Lathe owners like to add data and signal lines of their own, and we give them an empty way for these down the outside of the machine. Its upright part is wanted here. At the top it enters the socket of a PVC elbow, 42.1 mm in bore and 28 mm deep; the socket's inner end is 556 mm above the flat top of a sheet-metal cover, on which the lower end stands and is sealed. A bundle 25 mm thick has to pull through easily. The place is indoors, with oil mist, and somebody may lean on it with 100 N. 60 a year.

Everything about this piece can come from a length of standard pipe. PVC matches the elbow, so the joint can be cemented, and it does not mind oil mist or need paint.

The outside is 42 mm, a sliding fit in the socket. With a wall of 3.5 mm the bore is 35 mm, which gives a 25 mm bundle 10 mm of play for pulling. The wall is also stiff enough: 100 N halfway up gives 14 N m and less than 4 MPa.

It is sawn to 556 mm, from the end of the socket to the cover, with both ends square so that the lower one beds evenly in its sealant. I add no flange, holes or threads. The socket guides the top over 28 mm, and that and the sealed foot hold it upright.

The model, in OpenSCAD:

```openscad
// Conduit riser.

$fn = 96;

END_Z = [265, 1260];

PIPE_D = 42;
PIPE_Z = 1858;
ELBOW_R = 42;
PIPE_WALL = 3.5;
bore = PIPE_D - 2 * PIPE_WALL;
outside = PIPE_D;
width = PIPE_Z - ELBOW_R - END_Z[1];
eps = 0.01;

difference() {
    cylinder(d = outside, h = width);
    translate([0, 0, -eps])
        cylinder(d = bore, h = width + 2 * eps);
}
```
